- The last double gear before a servo's output. Datum: own axis, z 0 at the underside of its small teeth.
- Driver, 9 mm to one side, z 5.25 to 9: 9 teeth, module 0.4, shift 0.55, ratio 34:9. Below its teeth it has a hub 9 mm across, up to z 3.15.
- Driven, 11 mm to the opposite side, z 0 to 5.35: 19 teeth, module 0.75, shift 0.57, ratio 19:9. Above these teeth stands its hub, 3.4 mm in radius.
- All teeth have a 20° pressure angle.
- Fixed 1.5 mm steel pin, greased. Another gear ends at z −0.05 below, and can sink by 0.05 mm. A fixed boss, up to 4.4 mm across, comes down to z 7.3.
- At stall it carries 0.37 N·m, with 58 N on the large teeth and 103 N on the small ones. It runs at about 150 rpm, up to 50 °C.
- 200,000 a year, in a low-priced product.

The large teeth carry 58 / (3.45 × 0.4) = 42 MPa before the tooth's shape raises it. That is too much for acetal at 50 °C, so this gear needs glass-filled nylon, and its price asks for a moulding.

The small teeth are module 0.75. Their tips reach 4.28 mm from the axis, which passes the driver's hub by 0.22 mm, and 1.8 mm of solid wall is left between root and bore.

The large teeth start at z 5.55, 0.2 mm above the driven wheel, because they lie over it. Their 14.82 mm tip circle leaves 0.19 mm to that wheel's hub, so the wheel is as large as the place allows. The face is 3.45 mm.

A dish 1.8 mm deep in the top takes the fixed boss, with 0.1 mm between them. With the 0.05 mm down to the gear below, and the 0.05 mm by which that gear can sink, that makes 0.2 mm of end play. The web under it is 1.65 mm thick. This leaves 7.2 mm of bore, of which 6.9 mm bears on the pin, past the 0.3 mm lead-in. If both tooth loads add up, the bore sees 161 / (6.9 × 1.5) = 16 MPa at stall.

The model, in build123d:

```python
"""Third gear."""

import math
from collections import namedtuple
from build123d import *

Z_DECK = 20
LEAD_IN = 0.3
Gear = namedtuple("Gear", "module teeth shift tip_d thinning")  # thinning: of each tooth, as a share of the module
PRESSURE_ANGLE = 20
WHEEL_3 = Gear(0.4, 34, 0.6, 14.82, 0.06)
PINION_3 = Gear(0.75, 9, 0.2, 8.56, 0.05)
FACE_1, FACE_2, FACE_3, FACE_4, GEAR_GAP = 2, 1.7, 3.45, 5.35, 0.2
Z_WHEEL_1 = Z_DECK + GEAR_GAP
Z_WHEEL_2 = Z_WHEEL_1 + FACE_1 + GEAR_GAP
Z_WHEEL_4 = Z_WHEEL_2 + FACE_2 + GEAR_GAP
Z_WHEEL_3 = Z_WHEEL_4 + FACE_4 + GEAR_GAP
DISH_3_R = 5.2
DISH_3 = 1.8
PIN_D = 1.5
RUN = 0.03  # of the gears on their pins, from ground core pins
GEAR_BORE = PIN_D + RUN
HANGING = (Align.CENTER, Align.CENTER, Align.MAX)


def level(z):
    return Plane.XY.offset(z)


def side_view(points, x=0):
    """A polygon of (x, z) points in the centre plane, moved along by x."""
    with BuildSketch(Plane.XZ) as view:
        with BuildLine():
            Polyline(*[(x + u, v) for u, v in points], close=True)
        make_face()
    return view.sketch


def socket(x, mouth, bottom, d, lead_in=LEAD_IN / 2):
    """Half section of a blind hole, from the height of its mouth, which is wider by lead_in a side, to that of its bottom."""
    lead = math.copysign(max(LEAD_IN, lead_in), bottom - mouth)
    return side_view([(0, mouth), (d / 2 + lead_in, mouth), (d / 2, mouth + lead), (d / 2, bottom), (0, bottom)], x)


def polar(radius, angle):
    return radius * math.cos(angle), radius * math.sin(angle)


def toothed(gear, z, turn=0):
    """Involute teeth with full round roots; the first tooth points along +x, turned on by so many pitches."""
    module, teeth, shift, tip_d, thinning = gear
    alpha, pitch = math.radians(PRESSURE_ANGLE), 2 * math.pi / teeth
    base = module * teeth / 2 * math.cos(alpha)
    tip, root = tip_d / 2, module * (teeth / 2 - 1.25 + shift)
    involute = lambda a: math.tan(a) - a
    at_base = (math.pi / 2 + 2 * shift * math.tan(alpha) - thinning) / teeth + involute(alpha)
    half_tooth = lambda r: at_base - involute(math.acos(base / r))
    # the root's round runs into the flank at a tangent, or on a pinion at the base circle
    centre = base
    for _ in range(20):
        centre = max(base, root + base * (pitch / 2 - half_tooth(centre)))
    start = math.hypot(base, max(0, math.sqrt(centre**2 - base**2) - (centre - root)))
    flank = [(r, half_tooth(r)) for r in (start + (tip - start) * (k / 4) ** 1.5 for k in range(5))]
    rising = [polar(r, -half) for r, half in flank]
    falling = [polar(r, half) for r, half in reversed(flank)]
    with BuildLine() as tooth:
        Spline(*rising)
        ThreePointArc(rising[-1], (tip, 0), falling[0])
        Spline(*falling)
        ThreePointArc(falling[-1], polar(root, pitch / 2), polar(start, pitch - flank[0][1]))
    return all_round(tooth.edges(), teeth, z, turn)


def all_round(edges, count, z, turn=0):
    """The face inside so many copies of one tooth's edges."""
    with BuildSketch(level(z)) as plan:
        make_face([edge.rotate(Axis.Z, (k + turn) * 360 / count) for k in range(count) for edge in edges])
    return plan.sketch


wheel = Z_WHEEL_3 - Z_WHEEL_4
with BuildPart() as gear:
    extrude(toothed(PINION_3, 0), wheel)
    extrude(toothed(WHEEL_3, wheel, 0.5), FACE_3)
    with Locations((0, 0, wheel + FACE_3)):
        Cone(DISH_3_R - 0.2, DISH_3_R, DISH_3, align=HANGING, mode=Mode.SUBTRACT)
    revolve(socket(0, 0, wheel + FACE_3, GEAR_BORE), Axis.Z, mode=Mode.SUBTRACT)

result = gear.part
```
